The wrist of a scanning robot pitches in the forearm's fork and houses the motor that turns the probe.

Datum: pitch axis z, mid-width; x toward the tool.

- Fork faces at z = ±37; behind the axis, R55 is free, and the fork's root ends at x = −62, between y = −42 and 44.
- Pitch reducer's output at z = 26: Ø54, six M3 on Ø42; shaft Ø20, reaching 10.5 mm further; lip seal 58 × 64, 2 deep.
- Bearing 40 × 52 × 7, flush at z = −36.
- Fork's stop lug, 17 × 7, reaching z = −29, on R33 at 180°; travel ±115°, plus 2°; buffers 8 × 3.
- Tool reducer on the end face, x = 88: boss Ø52, 18 long; six M3 on Ø60, the first at 30° from the z axis.
- Its motor, 40 square, reaches back to x = 15.
- Cable post: M3 at (−15.5, 0), behind the pitch reducer's output, beside its shaft.
- Loads: pitch torque 30 N m at peak; 50 N in any direction, 349 mm from the axis.
- Gel and disinfectant; ten a year.

Two bores cross here at a right angle, and both must be true, so the wrist is one piece of 6061: turned about the tool axis first, then milled from the end and the sides.

The motor decides the inside. A Ø52 bore centres the reducer's boss, and behind it a 42 mm square room, with R9.5 corners, takes the motor with 1 mm all round.

That leaves a 5 mm web to the pitch reducer's output. Its screw heads are 3 mm high and would stand in the motor's way, so they are sunk by 2.5 mm, which leaves 0.5 mm of air. At peak each carries 30 / (6 × 0.021) = 238 N.

The back is round at R39 about the pitch axis. The stop groove, 8 mm wide, fits between the bearing and that outline with 3 mm of metal inside it and 2 mm outside. At 72 mm wide the wrist clears the fork by 1 mm on each side. At the metal stop, 117°, its Ø70 barrel passes the edge of the fork's root by 62 × sin 63° − 44 × cos 63° − 35 = 0.3 mm.

The model, in build123d:

```python
"""Wrist."""

import math
from collections import namedtuple
from build123d import *

def polar(radius, angle, centre=(0, 0)):
    return (centre[0] + radius * math.cos(math.radians(angle)), centre[1] + radius * math.sin(math.radians(angle)))


def ring(count, circle, start=0, centre=(0, 0)):
    return [polar(circle / 2, start + k * 360 / count, centre) for k in range(count)]


J5_RANGE = (-115, 115)
OVERRUN = 2  # from the software limit to the metal stop
THREAD_PITCH = {2.5: 0.45, 3: 0.5, 4: 0.7, 5: 0.8, 6: 1, 8: 1.25}
CLEAR = {2.5: 2.9, 3: 3.4, 4: 4.5, 5: 5.5, 6: 6.6, 8: 9}
COUNTERBORE = {3: 6.2, 4: 8, 5: 9.5}
LEAD_IN = 0.5
BEARING_FIT = 0.03  # the outer rings are set in retaining compound
Reducer = namedtuple("Reducer", "size ratio flange thick circle screws m spigot out reach out_circle out_screws out_m shaft bore shaft_l boss tail key_z grams")
R14 = Reducer(14, 80, 70, 10, 64, 6, 3, 58, 54, 16, 42, 6, 3, 20, 14, 16, 4, 10.5, 10.5, 710)
TAIL_GAP = 1
R11_BOSS = 52
R11_CIRCLE = 60
R11_SCREWS = ring(6, R11_CIRCLE, 30)
Support = namedtuple("Support", "bearing bore outside width flange circle pilot stop_r stop_at")
S_J5 = Support(6808, 40, 52, 7, 70, 64, 57, 33, 180)
STOP_LUG, STOP_GROOVE_W, STOP_GROOVE_DEPTH = (10, 7, 8), 8, 7.5  # the lug: between the centres of its ends, wide, high
BUFFER_D, BUFFER_T, BUFFER_PROUD = 8, 3, 0.8
SEAL_W = 3
SEAL_DEPTH = 2
SEAL_LAND = 2
WEB_T = 5  # behind a reducer's output
FORE_FLOOR = 42
WRIST_D = 70
WRIST_HALF = 36
WRIST_DRUM_R = 39
WRIST_END_X = 88
WRIST_BALL_D, WRIST_TAPER = 108, (14, 52)
WRIST_BORE_X = 50
WRIST_ROOM = (42, 42, 9.5)
WRIST_ROOM_X = 10
WRIST_SCREW_SINK = 2.5  # the heads of the pitch reducer's output screws pass the tool reducer's motor
WRIST_PILLAR = (-15.5, 0)
XY = Plane.XY
ALONG_X = Plane(origin=(0, 0, 0), x_dir=(0, 0, -1), z_dir=(1, 0, 0))  # looking back along a link
FOOTED = (Align.CENTER, Align.CENTER, Align.MIN)


def outline(chain, inset=0, z=0, least=0):
    """The face inside a chain of circles, drawn in by inset; outer corners keep the radius `least`."""
    lines = []
    for (x0, y0, r0), (x1, y1, r1) in zip(chain, chain[1:] + chain[:1]):
        angle = math.atan2(y1 - y0, x1 - x0) - math.acos((r0 - r1) / math.hypot(x1 - x0, y1 - y0))
        normal = Vector(math.cos(angle), math.sin(angle))
        lines.append((normal, normal.X * x0 + normal.Y * y0 + r0 - inset))
    arcs = []
    for k, (x, y, r) in enumerate(chain):
        (a, da), (b, db) = lines[k - 1], lines[k]
        radius, centre = (r - inset if r < 0 else max(r - inset, least) if r else 0), Vector(x, y, z)
        if radius != r - inset:
            cross = a.X * b.Y - a.Y * b.X
            centre = Vector(((da - radius) * b.Y - (db - radius) * a.Y) / cross, ((db - radius) * a.X - (da - radius) * b.X) / cross, z)
        arcs.append((centre + a * radius, Vector(-a.Y, a.X), centre + b * radius))
    edges = []
    for (start, way, end), following in zip(arcs, arcs[1:] + arcs[:1]):
        if (end - start).length > 1e-6:
            edges.append(Edge.make_tangent_arc(start, way, end))
        edges.append(Edge.make_line(end, following[0]))
    return Face(Wire(edges))


def oblong(x0, x1, y0, y1, radius=0):
    """The chain of a rectangle with round corners."""
    return [(x1 - radius, y0 + radius, radius), (x1 - radius, y1 - radius, radius), (x0 + radius, y1 - radius, radius), (x0 + radius, y0 + radius, radius)]


def centred(length, width, radius=0, at=(0, 0)):
    return oblong(at[0] - length / 2, at[0] + length / 2, at[1] - width / 2, at[1] + width / 2, radius)


def disc(d, at=(0, 0)):
    return Face(Wire.make_circle(d / 2, Plane((*at, 0))))


def pad(face, z0, z1, plane=XY, mode=Mode.ADD):
    """Extrudes a sketch, or a chain, between two heights."""
    face = outline(face) if isinstance(face, list) else face
    extrude(plane.offset(z0).location * face, z1 - z0, dir=plane.z_dir, mode=mode)


def cut(face, z0, z1, plane=XY):
    pad(face, z0, z1, plane, Mode.SUBTRACT)


def turn(profile, plane=XY, mode=Mode.ADD):
    """Revolves a profile of (diameter, z) about the plane's z."""
    face = Face(Wire.make_polygon([plane.from_local_coords((d / 2, 0, z)) for d, z in profile]))
    revolve(face, Axis(plane.origin, plane.z_dir), mode=mode)


def drill(points, d, z0, z1, plane=XY):
    with Locations(*[plane.location * Pos(x, y, min(z0, z1)) for x, y in points]):
        Cylinder(d / 2, abs(z1 - z0), align=FOOTED, mode=Mode.SUBTRACT)


def tap(points, m, mouth, end, plane=XY):
    """Blind threads; the tap drill goes three pitches further."""
    drill(points, m, mouth, end, plane)
    drill(points, m - THREAD_PITCH[m], end, end + math.copysign(3 * THREAD_PITCH[m], end - mouth), plane)


def seat(d, mouth, end, at=(0, 0), plane=XY):
    """A bore with a lead-in at its mouth."""
    lead = math.copysign(LEAD_IN, end - mouth)
    turn([(0, mouth), (d + 2 * LEAD_IN, mouth), (d, mouth + lead), (d, end), (0, end)], Plane(plane.location * Pos(*at)), Mode.SUBTRACT)


def seal_bore(reducer):
    return reducer.out + 2 * SEAL_LAND


def seal_groove(bore, face, floor):
    cut(disc(bore + 2 * SEAL_W) - disc(bore), face, floor)


def bent_slot(radius, start, end, width):
    return Face(Wire([Edge.make_circle(radius, start_angle=start, end_angle=end)]).offset_2d(width / 2))


def arc_angle(length, radius):
    return math.degrees(length / radius)


def stop_ends(support, turns):
    """The centres of the groove's ends, between which the fork's lug runs while the link turns between two angles."""
    length, width, _ = STOP_LUG
    more = OVERRUN + arc_angle((length + width - STOP_GROOVE_W) / 2, support.stop_r)
    return support.stop_at - max(turns) - more, support.stop_at - min(turns) + more


def stop_buffers(support, turns):
    start, end = stop_ends(support, turns)
    more = arc_angle((STOP_GROOVE_W + BUFFER_D) / 2 - BUFFER_PROUD, support.stop_r)
    return [polar(support.stop_r, start - more), polar(support.stop_r, end + more)]


def stop_groove(support, turns, face, floor):
    cut(bent_slot(support.stop_r, *stop_ends(support, turns), STOP_GROOVE_W), face, floor)
    drill(stop_buffers(support, turns), BUFFER_D + 0.1, face, face + math.copysign(BUFFER_T, floor - face))


J5_TURNS = [-a for a in J5_RANGE]


def output_screws(reducer, at=(0, 0)):
    return ring(reducer.out_screws, reducer.out_circle, 180 / reducer.out_screws, at)


def output_seat(reducer, face, floor, web):
    """In a link's drive side: the pilot and screw holes for the reducer's output, and the groove of the face seal."""
    seat(reducer.out, face, floor)
    drill(output_screws(reducer), CLEAR[reducer.out_m], floor, floor - web)
    drill([(0, 0)], reducer.shaft + 2 * TAIL_GAP, floor, floor - web)
    seal_groove(seal_bore(reducer), face, face - SEAL_DEPTH)


def wrist_blank():
    back = -WRIST_DRUM_R - 1
    with BuildPart() as blank:
        turn([(0, back), (WRIST_BALL_D, back), (WRIST_BALL_D, WRIST_TAPER[0]), (WRIST_D, WRIST_TAPER[1]), (WRIST_D, WRIST_END_X - 0.4), (WRIST_D - 0.8, WRIST_END_X), (0, WRIST_END_X)], ALONG_X)
        fillet([e for e in blank.edges().filter_by(GeomType.CIRCLE) if abs(e.arc_center.X - WRIST_TAPER[1]) < 0.01], 8)
        seat(R11_BOSS + 0.04, WRIST_END_X, WRIST_BORE_X, plane=ALONG_X)
    return blank.part


output = FORE_FLOOR - R14.reach
with BuildPart() as wrist:
    add(wrist_blank())
    pad([(0, 0, WRIST_DRUM_R), (200, 0, WRIST_DRUM_R)], -WRIST_HALF, WRIST_HALF, mode=Mode.INTERSECT)
    output_seat(R14, WRIST_HALF, output, WEB_T)
    drill(output_screws(R14), COUNTERBORE[3], output - WEB_T, output - WEB_T + WRIST_SCREW_SINK)
    drill([WRIST_PILLAR], 3, output, output - WEB_T)
    seat(S_J5.outside + BEARING_FIT, -WRIST_HALF, S_J5.width - WRIST_HALF)
    drill([(0, 0)], S_J5.outside - 3, S_J5.width - WRIST_HALF, output - WEB_T)
    stop_groove(S_J5, J5_TURNS, -WRIST_HALF, STOP_GROOVE_DEPTH - WRIST_HALF)
    cut(centred(*WRIST_ROOM), WRIST_ROOM_X, WRIST_BORE_X, ALONG_X)
    tap(R11_SCREWS, 3, WRIST_END_X, WRIST_END_X - 8, ALONG_X)

result = wrist.part
```
